The closing lever of a vacuum breaker's drive is 3 mm sheet steel and pulls a 2 mm link, which needs a pivot on it 15 mm from the lever's own axis. The link has a 6.1 mm hole, turns up to 18° against the lever, pulls with up to 140 N and must keep 0.2 mm of play on each side; the lever has a 4 mm hole with a 90° countersink, 6.4 mm across, in the face away from the link. The joint is never taken apart, works in indoor air at -25 to +40 °C for 10,000 operations, and is needed 1,500 times a year.

Sheet of 3 mm gives a pressed pin little length to hold by, and the joint is permanent, so the pivot is riveted. It is turned from S355, which is soft enough to upset cold.

The 6 mm journal is 2.4 mm long and ends in a shoulder. The shoulder seats on the sheet, so the riveting blow can't close the gap in which the 2 mm link turns. An 8 mm head, 1.2 mm thick, retains the link.

As turned, the tail is 3.9 mm across and stands 1.1 mm out of the sheet. That spare length is upset into the countersink and stays within the lever's thickness. Swelling the tail to the 4 mm hole and filling the countersink takes 12.3 mm³, and 1.1 mm of tail, less its chamfer, gives 12.6 mm³. With 0.7 mm it would give only 7.8 mm³, which is 4.5 mm³ too little. A groove 0.6 mm wide under the shoulder removes the corner radius, which would keep it off the sheet.

The groove's 3.4 mm neck is the weakest section. Even without help from the shoulder, it bends at 140 × 2.0 × 32 / (π × 3.4³) = 73 MPa, with the link against the head.

The part in build123d (millimetres):

```python
"""Lever rivet."""

from build123d import *

UP = (Align.CENTER, Align.CENTER, Align.MIN)
SLIP = 0.1  # off the tail, which is pushed into its hole by hand
END_PLAY = 0.2
LEAD_IN, EDGE = 0.5, 0.3  # chamfers; the rivet's ends have the second
RIVET_HEAD, RIVET_SPARE = 1.2, 1.1  # the depth of the rivet's sunk head, and the length of tail that is upset into it
LINK_T = 2
LINK_PIN = 4
LINK_HEAD = (7, 1.2)
LEVER_T = 3
LINK_ROOM = LINK_T + 2 * END_PLAY
RELEASE_PIN = 6
RELEASE_PIN_HEAD = 8
STAKE_NECK = (12.5, 0.6)


def side(x=0):
    return Plane.YZ.offset(x)


def groove(d, start, wide):
    with BuildSketch(side(start)) as ring:
        Circle(d / 2 + 3)
        Circle(d / 2, mode=Mode.SUBTRACT)
    extrude(ring.sketch, amount=wide, mode=Mode.SUBTRACT)


def stepped(start, *steps, hole=0, lead_in=LEAD_IN):
    """Half the section of a turned piece on the x axis; a step is its diameter and the x at which it ends."""
    corners, x = [(start, hole / 2)], start
    for d, end in steps:
        corners += [(x, d / 2), (end, d / 2)]
        x = end
    with BuildSketch() as section:
        Polygon((x, hole / 2), *dict.fromkeys(corners[::-1]), align=None)
        if lead_in:
            chamfer([section.vertices().group_by(Axis.X)[k].sort_by(Axis.Y)[-1] for k in (0, -1)], lead_in)
        if lead_in and hole:
            chamfer(section.vertices().group_by(Axis.Y)[0], EDGE)
    return section.sketch


staked = True
d = LINK_PIN
sheet = LEVER_T
steps = [(RELEASE_PIN, LINK_ROOM), (RELEASE_PIN_HEAD, LINK_ROOM + LINK_HEAD[1])]
staked = staked

with BuildPart() as stud:
    if staked:
        revolve(stepped(-sheet, (d, 0), *steps, lead_in=EDGE), Axis.X)
        with Locations(side(-sheet)):
            Cone(d / 2 + RIVET_HEAD, d / 2, RIVET_HEAD, align=UP)
    else:
        revolve(stepped(-sheet - RIVET_SPARE, (d - SLIP, 0), *steps, lead_in=EDGE), Axis.X)
    groove(d - 2 * EDGE, 0, -STAKE_NECK[1])  # lets the shoulder seat

result = stud.part
```
